Design the axle for the belt pulleys at the two ends of a robot track. One part should serve both ends.

Measured along the axis from the pulley's middle:
- The pulley has a 33 mm bore and is 30 mm long, from −15 to +15.
- Two ball bearings, 30 mm bore and 13 mm wide, have their inner faces at −17 and +17.
- At the driven end a coupling stub, 20 mm across with a 6 mm key 28 mm long, enters from the +30 side and reaches to −5. It must draw out for service.

The drive gives up to 57 N m, in both directions, at 250 rpm. Belt pull on the pulley reaches 4.5 kN. The housing keeps most dust out. We build 1,000 tracks a year, so 2,000 axles.

Torque comes in through the bore and leaves through the pulley seat, so the axle is a short sleeve, 60 mm long. It is turned from C45, with ground seats and a broached keyway.

The pulley is pressed on with 0.04 mm of interference. That should hold roughly 400 N m, far above 57, so the pulley needs no key. It goes on from one side against a 36 mm collar, 2 mm wide. The collar also locates one bearing. The step from 33 to 30 mm can't locate the other: its chamfer leaves a face only 1 mm high, and the bearing's rounded corner takes up at least that. So a loose steel ring between pulley and bearing does it, 33.1 mm in the bore, 36 mm outside and 2 mm wide. The 33 mm seat ends 0.2 mm short of the bearing, which therefore rests on the ring. The ring is a separate part, and the parts list needs one for each axle.

The 20 mm bore runs right through, with a keyway 6 mm wide and 2.8 mm deep. Pressing the pulley on closes the bore by about 0.02 mm, and a bore finished to size before that would jam the stub. So it is bored 0.05 mm small, and honed to 20 H7 after the pulley is on. A standard key stands 2.5 mm into it, and presses on its side with about 57 / 0.010 / (28 × 2.5) = 81 MPa. Under the bearing seats the keyway leaves 1.9 mm of wall at its corners. Each bearing carries 2.25 kN at most 6.7 mm from the step, so bending there is about 7 MPa.

At the idler end the keyway stays empty, which costs less trouble than a second part.

The part in CadQuery (millimetres):

```python
"""Pulley axle."""

import cadquery as cq

PRESS = 0.04
LIGHT_PRESS = 0.014

END_POCKET = 17
AXLE_BEARING = (30, 55, 13)
SEAT_BACK = 0.2  # the pulley's seat ends short of the bearing, which rests on a loose ring 33.1x36x2

r, half = (AXLE_BEARING[0] + LIGHT_PRESS) / 2, END_POCKET + AXLE_BEARING[2]
part = (  # its bore is honed to 20 H7 after the pulley is pressed on
    cq.Workplane("XZ")
    .polyline([(10, -half), (r, -half), (r, -END_POCKET), (18, -END_POCKET), (18, -15), (16.5 + PRESS / 2, -15),
               (16.5 + PRESS / 2, END_POCKET - SEAT_BACK), (r, END_POCKET - SEAT_BACK), (r, half), (10, half)])
    .close()
    .revolve(360, (0, 0), (0, 1))
    .faces("<Z or >Z").edges().chamfer(0.5)
    .edges(cq.selectors.RadiusNthSelector(-2)).edges(">Z").chamfer(0.5)
    .cut(cq.Workplane("XY").box(12.8, 6, 2 * half, centered=(False, True, True)))
)

result = part
```
